One long edge of a lifting deck's top frame, 946 mm over the corners. It meets 30 mm square end members at right angles, and rain must not get into the corners.

From the middle, crossbars join its inner face at 365, 105 and -155 mm. The rail is held up at 365 mm and, in the worst position of the lift, at -410 mm, and the other two crossbars can each put 1 kN on it. On the outer face a 2 mm skirt is screwed on at mid height, at 0, ±225 and ±458 mm. A 3 mm deck plate lies on top and needs holding at least every 250 mm. All screws are 4.8 x 13 tapping screws. Outdoor use; 240 rails a year.

The rail is a beam and a screw strip in one. Square tube of 30 x 30 x 2 mm in mild steel suits both: it matches the end members, and a tapping screw holds in its wall.

Both loads together bend it most at the 105 mm crossbar, with 0.26 kN m. On a section modulus of about 1,870 mm³ that is 138 MPa, under the yield of 235.

The ends are sawn at 45 degrees, so the welded corners close the tubes without caps. The outer face keeps the full 946 mm.

All screw holes are 3.8 mm pilots. Five in the outer face match the skirt. The five on top are at 0, ±225 and ±420 mm. At ±458 they would land on the mitre's weld. Where both rows share a position the screws still miss: the top one ends 10 mm down, and the side one begins at 12.6.

The part in CadQuery (millimetres):

```python
"""Deck side rail."""

import cadquery as cq

BODY_L = 950
PANEL_T = 2
RAIL, RAIL_WALL = 30, 2
FRAME_Y = BODY_L / 2 - PANEL_T
SIDE_SCREWS = (-FRAME_Y + RAIL / 2, -225, 0, 225, FRAME_Y - RAIL / 2)
SCREW_PILOT = 3.8
TOP_SIDE_SCREWS = (-420, *SIDE_SCREWS[1:-1], 420)


def tube_radius(wall):
    return 1.5 * wall


def tube(w, h, wall, length):
    """Hollow section along x, about the origin."""
    outer = cq.Workplane("XY").box(length, w, h).edges("|X").fillet(tube_radius(wall))
    inner = (
        cq.Workplane("XY")
        .box(length, w - 2 * wall, h - 2 * wall)
        .edges("|X")
        .fillet(tube_radius(wall) - wall)
    )
    return outer.cut(inner)


length = 2 * FRAME_Y

mitre = (
    cq.Workplane("XY")
    .polyline([
        (-length / 2, -RAIL / 2),
        (length / 2, -RAIL / 2),
        (length / 2 - RAIL, RAIL / 2),
        (RAIL - length / 2, RAIL / 2),
    ])
    .close()
    .extrude(RAIL, both=True)
)

result = (
    tube(RAIL, RAIL, RAIL_WALL, length)
    .intersect(mitre)
    .copyWorkplane(cq.Workplane("XZ", origin=(0, -RAIL / 2, 0)))
    .pushPoints([(x, 0) for x in SIDE_SCREWS])
    .circle(SCREW_PILOT / 2)
    .cutBlind(-(RAIL_WALL + 1))
    .copyWorkplane(cq.Workplane("XY", origin=(0, 0, RAIL / 2)))
    .pushPoints([(x, 0) for x in TOP_SIDE_SCREWS])
    .circle(SCREW_PILOT / 2)
    .cutBlind(-(RAIL_WALL + 1))
)
```
